- A bright strip along the foot of a radio's front, which hides the joint between front panel and floor.
- Datum: table level, the centre line and the panel's face.
- The joint runs level, 19 above the table.
- At each end stands a foot of the cabinet's frame; the feet are 302 apart.
- The panel has three holes for 2 mm pins, 24 above the table, at the centre and 120 to each side. The pins are 12 long and go 8 into the panel.
- Room: from 15 to 40 above the table, and 15 forwards.
- Hands that lift the set may pull on it with 60 N. It is touched and dusted for years.
- No fastener may show. 20,000 a year.

One section from end to end means an extruded profile that is only sawn to length and drilled. I take half-round aluminium 6063-T6, 12 wide and 6 high, anodised so that it stays bright under hands and dusters.

Centred on the pin holes, it covers from 18 to 30 mm above the table, so the joint at 19 lies just behind its lower edge. The length is 301, which leaves 0.5 mm at each foot.

Three blind holes, 2.1 wide and 4 deep, take the pins from behind. They leave 2 mm of metal in front, so nothing shows.

The flat back is glued to the panel as well. A pull of 60 N on 301 x 12 mm is under 0.02 MPa, so the pins mainly locate the strip while the glue sets.

CAD program (CadQuery, mm):

```python
"""Trim.

The origin is the centre pin hole at the panel's face, 24 above the table;
x runs along the strip, y up and z forwards.
"""

import cadquery as cq

FOOT_X = 151
TRIM_D = 12
TRIM_L = 2 * FOOT_X - 1
TRIM_PINS = (-120, 0, 120)
PIN_IN = 4
PILOT = 2.1

trim = (
    cq.Workplane("YZ", origin=(-TRIM_L / 2, 0, 0))
    .moveTo(TRIM_D / 2, 0)
    .threePointArc((0, TRIM_D / 2), (-TRIM_D / 2, 0))
    .close()
    .extrude(TRIM_L)
)

pilots = (
    cq.Workplane("XY")
    .pushPoints([(x, 0) for x in TRIM_PINS])
    .circle(PILOT / 2)
    .extrude(PIN_IN)
)

result = trim.cut(pilots)
```
